- Carries a signal lamp above an operator's monitor, and leads its cable down.
- Foot: a level bracket plate, 5 mm thick, with a hole of 12.5 mm. Its top is the datum.
- Head: the lamp's base has an M12 x 1 socket, 12 mm deep. The lamp is 37 mm in diameter, 178 mm high and weighs 0.14 kg.
- The lamp's underside must be at least 450 mm above the datum; the lamp's top may reach 870 mm.
- The cable is 6 mm thick and runs from the lamp out below the plate.
- Someone may push the lamp's top sideways with 20 N.
- Clean room, wiped down regularly. 60 a year.

The cable calls for a tube, and the lamp's socket sets its outside at 12 mm. Stock 304 tube of 12 x 2 leaves an 8 mm bore for the 6 mm cable and needs no paint. It is sawn to 506 mm, faced, and threaded M12 x 1 at both ends.

The upper thread is 15 long, for the 12 mm socket. The lower one is 28 long: the plate and a 6 mm thin nut on each side take 17, and the rest allows the height to be set. With 16 mm of tube below the plate's top, the lamp's underside stands 478 mm above it.

The weakest section is the thread at the upper nut. A 20 N push at the lamp's top, 650 mm higher, gives 13 N m. Over a section modulus of 85 mm³ that is about 150 MPa, below the yield of 304.

The part in OpenSCAD (millimetres):

```openscad
// Lamp pole. Tube 12 x 2, with M12 x 1 at both ends.
// It is drawn from its lower end, which is 16 below the plate's top; pole_z gives its ends' heights above the floor.

$fn = 96;

pole_d = 12;
pole_wall = 2;
pole_z = [1258, 1764];

eps = 0.01;

module tube(d, wall, length) {
    difference() {
        cylinder(d = d, h = length);
        translate([0, 0, -eps])
            cylinder(d = d - 2 * wall, h = length + 2 * eps);
    }
}

tube(pole_d, pole_wall, pole_z[1] - pole_z[0]);
```
